- Holds a rotor's magnets in place should their glue let go. One a machine, 1,500 a year.
- Datum: shaft axis.
- The 24 magnets lie in two rows of 12, 74 mm long together. Their crowns lie at radius 48.7. Each weighs 28 g, with its centre of mass at radius 46.
- The stator's bore is at radius 50. At least 0.8 mm must stay free for running.
- Every tenth between magnets and stator costs flux.
- Speed: 500 rpm, 1,000 rpm at worst.
- The slots' field ripples through the band. The magnets must not be heated above 120 °C during assembly.

At 1,000 rpm a magnet pulls outward with 0.028 × 104.7² × 0.046 = 14 N. Twelve of them stretch the band with 12 × 14 / 2π = 27 N, which over 0.3 × 36.9 mm is 2.4 MPa. Strength therefore hardly counts; thinness does.

Glass tape and epoxy, wound straight onto the magnets and cured below 120 °C, makes a band only 0.3 mm thick that fits every crown without play. It conducts no current, so the field's ripple does not heat it as it would a metal sleeve.

The band is a plain cylinder, 97.4 inside, 98 outside and 74 long, so it covers both rows to their ends. It leaves 1 mm to the stator.

CAD program (build123d, mm):

```python
"""Magnet band."""

from build123d import *

CORE_BORE = 100
CORE_L = 74
AIR_GAP, BAND_T = 1, 0.3
MAGNET_TOP_R = CORE_BORE / 2 - AIR_GAP - BAND_T


def outline(corners, plane=Plane.XY):
    """A closed outline through (u, v) or (u, v, corner radius)."""
    with BuildSketch(plane) as sketch:
        with BuildLine():
            Polyline(*[corner[:2] for corner in corners], close=True)
        make_face()
        for u, v, radius in (corner for corner in corners if len(corner) == 3):
            fillet(sketch.vertices().sort_by_distance((u, v, 0))[0], radius)
    return sketch.sketch


def half_section(*corners):
    """The section of a round piece, through (r, z) or (r, z, corner radius)."""
    return outline(corners, Plane.XZ)


def ring_section(bore, outside, start, end):
    return half_section((bore / 2, start), (outside / 2, start), (outside / 2, end), (bore / 2, end))


bore = 2 * MAGNET_TOP_R
outside = 2 * (MAGNET_TOP_R + BAND_T)
length = CORE_L

with BuildPart() as tube:
    revolve(ring_section(bore, outside, 0, length), Axis.Z)

result = tube.part
```
